Six levelling feet carry a chemical cabinet, and each needs something to screw into under the base frame. That is this part; we use 120 a year.

Heights are from the ground. The frame's runners are stainless 304 tube, 40 mm wide, with 2 mm walls and 4 mm corner radii. Their underside is at 130 mm and has an 18 mm hole on the axis of each foot. The foot's stud is M16 x 2, stainless, and ends at 150 mm, inside the tube. A nut of 24 mm across flats locks it from below. The cabinet's walls hang 6 mm beside the outer runners.

The cabinet weighs 350 kg, its drum deck is rated at 3000 N and its canister deck at 400 N. On an uneven floor one foot may take half of all this, 3400 N. The floor may be wet.

The runner's 2 mm wall would hold a single turn of an M16 thread, so the thread needs a body of its own. I make it a block of 30 x 38 x 16 mm, milled from flat bar and tapped right through, which gives eight turns. With half the thread's cylinder counted as metal, 3400 N / (π x 14 mm x 16 mm / 2) = 10 MPa, which is little for stainless steel.

Stainless 304 matches the runner, so the pad can be TIG-welded to it and stands a wet floor unpainted. Between its corner radii the tube is flat for 32 mm. A pad 30 mm wide stays on that flat, and leaves a 5 mm step on either side for the weld. Along the runner it is 38 mm long.

The lower face is milled flat, because the lock nut is tightened against it.

The model, in FreeCAD:

```python
"""Foot pad. The origin is on the foot's axis in the lower face, 114 mm above the ground; y runs along the runner, z up."""

import FreeCAD as App
import Part
from FreeCAD import Vector

FOOT_PAD = 16

pad = Part.makeBox(30, 38, FOOT_PAD, Vector(-15, -19, 0))
corners = [e for e in pad.Edges if e.BoundBox.ZLength > FOOT_PAD / 2]
pad = pad.makeFillet(3, corners)

hole = Part.makeCylinder(16 / 2, FOOT_PAD + 2, Vector(0, 0, -1))

result = pad.cut(hole)
Part.show(result)
```
